An installer screws this part on a plug by hand, over a crimped cable. It covers the live crimp and presses a cable seal tight. Lengths are from its mouth, which stops on the plug's shoulder.

- Plug: O-ring of 13.2 × 1.8 mm in a 13.6 mm groove at 0 to 2.5 mm, then a male M16 × 1.5 thread to 9 mm.
- Crimp barrel: 9.5 mm across, ends at 24 mm.
- Cable seal: 13.8 mm across with a lip of 14.9 mm near 25 mm. The lip seals on this part and slips as it turns.
- Thrust ring: 13.8 mm across, 4 mm long, to be backed at 31.5 mm.
- Cable: jacket up to 10.2 mm.
- Room: 39 mm long, 24 mm across.
- 1,000 V, V-0, IP67, −40 to 125 °C.
- Removed now and then to renew the seals. 100,000 a year.

It must insulate, carry a thread and be cheap in number, so it is injection moulded in glass-filled V-0 polyamide 6 on a core that unscrews.

From the mouth inward, each zone has its own bore:

- 16.4 mm for the first 3 mm. That passes the male thread untouched and squeezes the O-ring to 1.4 mm, or 22%.
- The M16 thread from 3 to 10 mm, which engages over 6 mm, or four turns.
- A smooth bore narrowing to 14 mm at the floor. It presses the seal's lip in by about 0.4 mm and guides the thrust ring.
- A floor at 31.5 mm, 2 mm thick, with a 10.4 mm hole for the cable.

The outside is 19 mm across, which leaves about 1 mm of wall between thread and grip flutes, and tapers to 17 mm. The length is 33.5 mm. Twenty shallow flutes in five groups give the fingers grip, and they run out in the taper so that the mould can draw.

The model, in CadQuery:

```python
"""Tail cap."""

import cadquery as cq

DRAFT = 0.6
TAIL_D = 16
CAP_D, CAP_END_D, CAP_L, CAP_FLOOR, CABLE_HOLE = 19, 17, 33.5, 31.5, 10.4
CAP_TAPER, NOTCH_ANGLE, CUFF_D, CUFF_L = (23, 27.5), 40, 18.4, 2.3
CAP_MOUTH, CAP_THREAD, CAP_BORE = 16.4, (3, 10), 14
FLUTE_GROUPS, FLUTES, FLUTE_STEP, FLUTE_CLOCK = 5, 4, 10, 74


def turned(*points):
    """Revolves an outline of (radius, height) points about the Z axis."""
    return cq.Workplane("XZ").polyline(points).close().revolve(360, (0, 0, 0), (0, 1, 0))


r, end, mouth, bore, hole = CAP_D / 2, CAP_END_D / 2, CAP_MOUTH / 2, CAP_BORE / 2, CABLE_HOLE / 2
part = (
    turned((0, 0), (r, 0), (r - 0.25, CAP_TAPER[0]), (end + 0.1, CAP_TAPER[1]), (end, CAP_L), (0, CAP_L))
    .edges("%CIRCLE and (not <Z) and (not >Z)").fillet(8)
    .edges(">Z").fillet(1.2)
)
part = part.cut(turned((CUFF_D / 2 - 0.03, 0), (r + 1, 0), (r + 1, CUFF_L), (CUFF_D / 2, CUFF_L)))  # plain cuff at the mouth

flutes = cq.Workplane("XY", origin=(0, 0, CUFF_L))  # grip flutes, which run out in the taper
for i in range(FLUTES):
    start = FLUTE_CLOCK + (i - (FLUTES - 1) / 2) * FLUTE_STEP
    flutes = flutes.polarArray(r + 0.05, start, 360, FLUTE_GROUPS).circle(0.45)
part = part.cut(flutes.extrude(CAP_TAPER[1] + 0.5 - CUFF_L, taper=-DRAFT))

part = part.cut(
    turned((0, 0), (mouth + 0.4, 0), (mouth, 0.6), (mouth, CAP_THREAD[0]), (TAIL_D / 2, CAP_THREAD[0]), (TAIL_D / 2, CAP_THREAD[1]),
           (bore + 0.2, CAP_THREAD[1] + 0.8), (bore, CAP_FLOOR), (hole, CAP_FLOOR), (hole, CAP_L - 0.3), (hole + 0.3, CAP_L), (0, CAP_L))
)

notch = (  # notch in the rim
    cq.Workplane("XY")
    .box(2.4, 1.8, 1.2)
    .translate((hole + 0.6, 0, CAP_L))
    .rotate((0, 0, 0), (0, 0, 1), NOTCH_ANGLE)
)

result = part.cut(notch)
```
